In a robot's wrist drive, this part takes the gear's torque to the next link and turns in the output bearing. Datum: the bearing's inner end face, z toward the link.

- Crossed roller bearing 25 × 41 × 8 mm. Its inner ring is to be clamped by 0.04 mm over a 0.2 mm shim.
- At z = 0 the gear's clamp ring bears on the part through a 0.1 mm diamond-coated friction shim, with a friction of 0.4 in grease: 12 mm pilot, 2 mm high, and six M3 × 12 screws on 18.5 mm, which pass 5.5 mm of other parts. A tube collar, 9.5 mm across, rises to z = 4.
- A lip seal for a 32 mm shaft lies at z = 10.5 to 14.5. It is pushed on from the bearing's side.
- The link bears at z = 17: 16 mm pilot bore, six M3 screws on 24.5 mm reaching 5 mm in, and a 3 mm dowel.
- Cables pass through; a 9 mm socket is pressed in from the link's side, 10 mm deep.
- Up to 23 N m. Ten a year.

Bearing seat, seal face and pilot must run true to each other, so they are turned in one chucking. The material is 7075: its short M3 threads have to bear full screw tension. The surface is hard anodised, because a seal's lip would wear bare aluminium.

The shoulder behind the bearing is at z = 8.16. Ring and shim make 8.2, so the screws clamp them by 0.04 mm. From there a 3 mm taper leads up to the 32 mm seal face, so the lip isn't cut as it goes on.

The gear's threads start at z = 0 and the link's at z = 17. They are turned 30° apart, and even their core holes end 1.8 mm short of each other in height. On the link's side the screws hold 6 × 3.2 kN × 0.15 × 0.01225 m = 35 N m by friction, against 23. On the gear's side, which is greased, the friction shim lets them hold 6 × 3.2 kN × 0.4 × 0.00925 m = 71 N m.

The bore is 9 mm for cables and socket, and opens to 12 mm over the clamp ring's pilot and the collar.

CAD program (CadQuery, mm):

```python
"""Small output flange. The program's z = 21 is the brief's z = 0, the bearing's inner end face."""

import cadquery as cq

PITCH = 0.5  # ISO coarse thread M3
FIT = 0.04  # play of a pilot, taken off the shaft
NIP, SHIM = 0.04, 0.2  # each ring of a crossed roller bearing is measured, and lies on a shim chosen so that it is clamped by NIP
EASE = 0.4  # lead-in chamfer

flange, shield, web = 4, 2, 7
gear, boss_t, boss_pilot, boss_pcd = 12.5, 3, 12, 18.5
screw, screws = 3, 6
cross, clamp = (25, 41, 8), 2.5
head, head_t = 32, 9
pilot, link_pcd, dowel = 16, 24.5, 3
tube = (8, 6)
lengths = dict(gear=12, link=12)
SEAL_LEAD = (1.5, 3)
TUBE_COLLAR = (0.75, 2)
PILOT_H = 2

cross_z = flange + shield + gear + clamp
cover_z = cross_z + cross[2]
face_z = cover_z + head_t

way, top, spare = tube[0] / 2 + 0.5, face_z + PILOT_H, 1.5 * PITCH + 0.1
shoulder, recess = cover_z + SHIM - NIP, cross_z + PILOT_H + TUBE_COLLAR[1] + 0.5
outline = [
    (way, top),
    ((pilot - FIT) / 2, top),
    ((pilot - FIT) / 2, face_z),
    (head / 2, face_z),
    (head / 2, shoulder + SEAL_LEAD[1]),
    (head / 2 - SEAL_LEAD[0], shoulder),
    (cross[0] / 2, shoulder),
    (cross[0] / 2, cross_z),
    (boss_pilot / 2, cross_z),
    (boss_pilot / 2, recess),
    (way, recess),
]

body = cq.Workplane("XZ").polyline(outline).close().revolve(360, (0, 0, 0), (0, 1, 0))
body = body.edges("%CIRCLE").edges(cq.selectors.RadiusNthSelector(-1)).edges(">Z").chamfer(EASE)
body = body.faces(">Z").edges().chamfer(EASE)
body = body.faces("<Z").edges(cq.selectors.RadiusNthSelector(-1)).chamfer(EASE)
body = body.faces("<Z").edges(cq.selectors.RadiusNthSelector(0)).chamfer(0.3)

# A blind thread has its core hole two pitches deeper.
link_depth = lengths["link"] - web + spare
boss_depth = lengths["gear"] - boss_t - clamp + spare

result = (
    body.copyWorkplane(cq.Workplane("XY", origin=(0, 0, face_z)))
    .polarArray(link_pcd / 2, 180 / screws, 360, screws)
    .circle(screw / 2)
    .cutBlind(-link_depth)
    .polarArray(link_pcd / 2, 180 / screws, 360, screws)
    .circle((screw - PITCH) / 2)
    .cutBlind(-(link_depth + 2 * PITCH))
    .pushPoints([(-link_pcd / 2, 0)])
    .circle(dowel / 2)
    .cutBlind(-5)
    .copyWorkplane(cq.Workplane("XY", origin=(0, 0, cross_z)))
    .polarArray(boss_pcd / 2, 0, 360, screws)
    .circle(screw / 2)
    .cutBlind(boss_depth)
    .polarArray(boss_pcd / 2, 0, 360, screws)
    .circle((screw - PITCH) / 2)
    .cutBlind(boss_depth + 2 * PITCH)
)
```
